At the lower end of a robot's vertical arm, one part has to hold the wrist, meet a buffer and let the hoses through.

Datum: x = 0 and y = 0 on the arm's end face, z = 0 at that face.

- Arm: M6 threads at (21, ±29) and (41, ±14).
- Two wrist posts, 62 mm deep and centred on y = -19. Their upper ends face each other at x = 13 and x = 119; their ledges lie at z = -18. Each has holes for two M6 screws, at y = -40 and y = 2, z = -10.
- A buffer strikes from above at (-13, 57) with up to 7 kN.
- A tool coupler, 30 × 30, hangs at (116, 29), its top at z = -18, with two M4 threads 8 mm either side of centre in x.
- Most hoses and leads come down between x = 60 and 100, from y = 22 backwards.
- A cheek plate stands at y = 70.
- At the top of the stroke the part rises past the arm's drive: its motor plate stands at x = -29, and its pinion guard reaches from there to x = -2, between y = -13 and y = 43.
- The wrist and its load pull with about 0.5 kN.
- 150 a year.

Everything lies in one plane, so a single plate milled from 6061 will do. The posts' ledges set its thickness at 18.

The main field is 106 wide and fits between the posts. M6 threads in its two side faces take their screws, while the ledges set their height. Four M6 screws go up into the arm from counterbores 7 deep.

The buffer needs a tail at the back corner, out to x = -24 and y = 67, which leaves 3 mm to the cheek. The notch in front of it passes the pinion guard, with 2 mm to spare at the notch's rounded corner. Its neck is 21 wide. 7 kN at 15 mm gives 93 MPa there, well under half of the yield strength.

A second tab carries the coupler, with its screws sunk from above. Between tab and tail the plate is cut back to y = 12, so the lines drop straight through and can be laid in from behind. Corners have 7 mm radii.

CAD program (CadQuery, mm):

```python
"""Wrist head."""

import math
import cadquery as cq

PITCH = {6: 1}
TAP_DRILL = {6: 5}
CLEARANCE = {4: 4.5, 6: 6.6}
COUNTERBORE = {4: 8, 6: 11}
DRILL_POINT = 140
ARM_X = 1553
ARM_Y = -950
ARM_CORE = 50
ARM_PORTS = [(21, -29), (21, 29), (41, -14), (41, 14)]
STOP_TAIL = (-24, 22, 46, 67)
PIVOT = cq.Vector(1619, -960, 209)
HEAD_T = 18
POST_D = 62
POST_Y = -9
POST_WALL = 12
WRIST_W = 130
COUPLER, COUPLER_AT = (30, 30, 40), (1669 - ARM_X, -921 - ARM_Y)
POST_SCREW_Y = (POST_Y - 21, POST_Y + 21)


def point(d):
    return d / 2 / math.tan(math.radians(DRILL_POINT / 2))


def tap(d, length):
    """Tapped blind hole along +x from the origin, for so long a piece of screw."""
    core = TAP_DRILL[d]
    thread = math.ceil(length + 1.5 * PITCH[d])
    floor = thread + math.ceil(2 * PITCH[d])
    return (
        cq.Workplane("XY")
        .polyline([(0, 0), (0, d / 2), (thread, d / 2), (thread, core / 2), (floor, core / 2), (floor + point(core), 0)])
        .close()
        .revolve(360, (0, 0, 0), (1, 0, 0))
    )


left, right, near, far = STOP_TAIL
x0, x1 = [PIVOT.x - ARM_X + s * (WRIST_W / 2 - POST_WALL) for s in (-1, 1)]
y0, y1 = [PIVOT.y - ARM_Y + POST_Y + s * POST_D / 2 for s in (-1, 1)]
tab, back = COUPLER_AT[0] - COUPLER[0] / 2, COUPLER_AT[1] + COUPLER[1] / 2

head = (
    cq.Workplane("XY")
    .polyline([(x0, y0), (x1, y0), (x1, y1 + 3), (x1 + POST_WALL, y1 + 15), (x1 + POST_WALL, back), (tab, back), (tab, y1), (ARM_CORE + 2, y1),
               (ARM_CORE + 2, near), (right, far), (left, far), (left, near), (2, near), (2, y1 + 16), (x0, y1 + 3)])
    .close()
    .extrude(-HEAD_T)
    .edges("|Z")
    .fillet(7)
)

# Arm screws, heads below
head = (
    head.faces("<Z")
    .workplane(origin=(0, 0, 0))
    .pushPoints(ARM_PORTS)
    .cboreHole(CLEARANCE[6], COUNTERBORE[6], HEAD_T - 11)
)

# Coupler screws, heads above
head = (
    head.faces(">Z")
    .workplane(origin=(0, 0, 0))
    .pushPoints([(COUPLER_AT[0] + s * 8, COUPLER_AT[1]) for s in (-1, 1)])
    .cboreHole(CLEARANCE[4], COUNTERBORE[4], HEAD_T - 13)
)

# Post screws, M6x16 with a grip of 5, into both sides
post_tap = tap(6, 16 - 5)
for x, turn in ((x0, 0), (x1, 180)):
    for y in POST_SCREW_Y:
        head = head.cut(
            post_tap.rotate((0, 0, 0), (0, 0, 1), turn)
            .translate((x, PIVOT.y - ARM_Y + y, -HEAD_T / 2 - 1))
        )

result = head
```
